Please design the rotating hub for a filament spool. The filament is drawn off by the printer, so the spool must turn freely; an operator changes it by hand.

Take z = 0 at the spool's outer flange, counting inward along the axis.
- Spool: 100 wide, bore 52, 3.6 kg full.
- Fixed axle with two 6001 bearings (12 x 28 x 8) at z 15–23 and 96–104. A 73 aluminium spacer separates their inner rings, and an M6 screw with a 17 washer clamps them from the outer end, its head starting at z = 6.
- The axle's 22 collar starts at z = 106.
- A hand-turned cap, 58 across, presses on the outer flange. It has an external M30 x 1.5 thread from z = 2.5 to 9.

The bay is at 50 °C and dry. Two hubs per printer, 120 a year.

Acetal is light, turns cleanly and slides easily into a plastic spool, so the hub is one turned piece. Its body is 51.6 mm in diameter, 0.4 mm under the spool's bore, with a 2 mm chamfer to find the hole. A 70 mm flange, 4 mm thick, stops the spool at z = 100.

The hub's mouth starts at z = 1. The cap therefore presses on the spool and not on the hub.

Both bearing seats are 27.92 mm, a 0.08 mm press. At 50 °C the acetal grows by about as much, so the press can't be relied on. Between the seats the bore narrows to 24 mm, and the two shoulders trap the hub between the bearings. The outer shoulder is at z = 23.4, which makes the land between them 72.6 ± 0.1 mm, 0.4 mm shorter than the spacer. A land as long as the spacer would trap the hub too tightly. From 20 to 50 °C, 73 mm of acetal grows by 0.24 mm (73 x 30 x 0.00011) and the spacer by 0.05 mm, so the shoulders would push the outer rings 0.19 mm apart, which is more than the bearings' end play, and load the balls. The shorter land keeps 0.21 mm free at 50 °C (0.4 - 0.19), or 0.11 mm at its upper limit. The outer bearing is pressed in last, by both rings, until it meets the spacer, not the shoulder.

The outer bearing goes in through the cap's thread. The M30 x 1.5 core is 28.4 mm, so a 28 mm ring passes it. The same bore leaves room for the clamping screw and its washer.

CAD program (CadQuery, mm):

```python
"""Spool hub."""

import cadquery as cq

SPOOL_W = 100
SPOOL_BORE = 52
HUB_L = SPOOL_W + 4
HUB_SEATS = (15, SPOOL_W - 4)
HUB_SEAT = 27.92
HUB_WAY = 24
HUB_PLAY = 0.4  # the land between the shoulders is so much shorter than the spacer, as acetal grows more
HUB_THREAD, HUB_THREAD_Z, HUB_CORE = 30, (1, 10), 28.4  # the cap screws into the hub and clamps the spool
LEAD_IN = 0.5

r, seat, c, (mouth_z, deep) = SPOOL_BORE / 2 - 0.2, HUB_SEAT / 2, LEAD_IN, HUB_THREAD_Z

result = (
    cq.Workplane("XZ")
    .polyline([
        (HUB_THREAD / 2, mouth_z),
        (r - 2, mouth_z),
        (r, mouth_z + 2),
        (r, SPOOL_W),
        (35, SPOOL_W),
        (35, HUB_L),
        (seat + c, HUB_L),
        (seat, HUB_L - c),
        # housing seats 6001; their shoulders hold the hub
        (seat, HUB_SEATS[1]),
        (HUB_WAY / 2, HUB_SEATS[1]),
        (HUB_WAY / 2, HUB_SEATS[0] + 8 + HUB_PLAY),
        (seat, HUB_SEATS[0] + 8 + HUB_PLAY),
        (seat, HUB_SEATS[0]),
        (HUB_CORE / 2, HUB_SEATS[0] - 1),
        (HUB_CORE / 2, deep),
        (HUB_THREAD / 2, deep),
    ])
    .close()
    .revolve(360, (0, 0, 0), (0, 1, 0))
)
```
